Where a cable's leads drop into a motor's metal casing, something soft has to close the joint, protect the leads from the edge and bed the cable. Two a motor, 40,000 a year.

Datum is the casing's flat seat, midway between the outlet's two screws. The outlet's rim is 28 mm wide and 24.5 mm long and stops 1.3 mm above the seat, on two feet 5.4 mm across at 10.5 mm either side. The window is 12 x 8 mm with 2.5 mm corners, centred 6 mm behind the datum, in a wall of 3 to 3.6 mm on one casing and 4.1 to 4.7 mm on the other; on the first it runs on to 7 mm ahead. The cable, 5.5 mm across, runs forward with its axis 4.55 mm up, and its sheath starts 1 mm ahead. Two ribs, 3.6 and 7.6 mm ahead, press it down by 0.5 mm. The piece must slide on over the whole cable. The winding nearby reaches 120 °C.

Silicone takes the heat and stays soft enough to seal under two small screws. It is compression moulded in one piece: pad, sleeve and cradle.

The pad is 1.6 mm thick in a 1.3 mm gap, so it is squeezed by 0.3 mm, or 19%. The feet set that, however hard the screws are turned. Side slots 6 mm wide let the feet through to the metal. The pad is 0.4 mm smaller than the rim all round, so it does not show.

The sleeve lines the window for 3 mm with a 1 mm wall. That leaves an opening of 10 x 6 mm, just enough for the 5.5 mm cable to pass when the seal is slid on. In the thicker wall the sleeve ends 1.1 to 1.7 mm short of the window's inner edge, which leaves bare metal that the leads can rub on. A longer sleeve would strike the winding's circuit board in the other casing, 3.5 mm below the seat. So the designer of the thicker casing is asked to round that inner edge to 0.5 mm, which leaves the leads no sharp corner to rub on.

The cradle is 8 mm wide and runs from 1 to 10.5 mm ahead, under both ribs. Its round hollow follows the sheath, so the ribs press the cable into rubber instead of against metal. Where the window runs on forward, only the second rib has metal under the rubber.

The model, in build123d:

```python
"""Lead seal. A pad under the outlet; its sleeve lines the window, and its cradle takes the cable. z is up from the seat, and -y points ahead; CABLE_Y counts from the outlet's rim."""

from build123d import *

EDGE_R = 1
HOOD_W = 28
HOOD_L = 24.5
HOOD_SCREW_X = 10.5
SEAL_T, SEAL_SQUEEZE, SEAL_INSET = 1.6, 0.3, 0.4
FOOT_H = SEAL_T - SEAL_SQUEEZE
FOOT_ROOM = 6
WINDOW_W = 12
WINDOW_L = 8
WINDOW_R = 2.5
WINDOW_Z = -6
SLEEVE_T, SLEEVE_L = 1, 3
CABLE_D, CABLE_Y, SHEATH_END = 5.5, 3.25, 1
CRADLE_W = 8
CRADLE_H = 2.6
CRADLE_END = 10.5

with BuildPart() as seal:
    with BuildSketch(), Locations((0, -WINDOW_Z)):
        RectangleRounded(WINDOW_W, WINDOW_L, WINDOW_R)
    extrude(amount=-SLEEVE_L)
    chamfer(seal.faces().sort_by(Axis.Z)[0].edges(), 0.3)
    with BuildSketch():
        RectangleRounded(HOOD_W - 2 * SEAL_INSET, HOOD_L - 2 * SEAL_INSET, EDGE_R)
        with GridLocations(HOOD_W, 0, 2, 1):
            SlotCenterToCenter(HOOD_W - 2 * HOOD_SCREW_X, FOOT_ROOM, mode=Mode.SUBTRACT)
    extrude(amount=SEAL_T)
    with BuildSketch(Plane.XZ.offset(SHEATH_END)), Locations((0, FOOT_H)):
        Rectangle(CRADLE_W, CRADLE_H, align=(Align.CENTER, Align.MIN))
        with Locations((0, CABLE_Y)):
            Circle(CABLE_D / 2, mode=Mode.SUBTRACT)
    extrude(amount=CRADLE_END - SHEATH_END)
    with BuildSketch(), Locations((0, -WINDOW_Z)):
        RectangleRounded(WINDOW_W - 2 * SLEEVE_T, WINDOW_L - 2 * SLEEVE_T, WINDOW_R - SLEEVE_T)
    extrude(amount=SLEEVE_L, both=True, mode=Mode.SUBTRACT)

result = seal.part
```
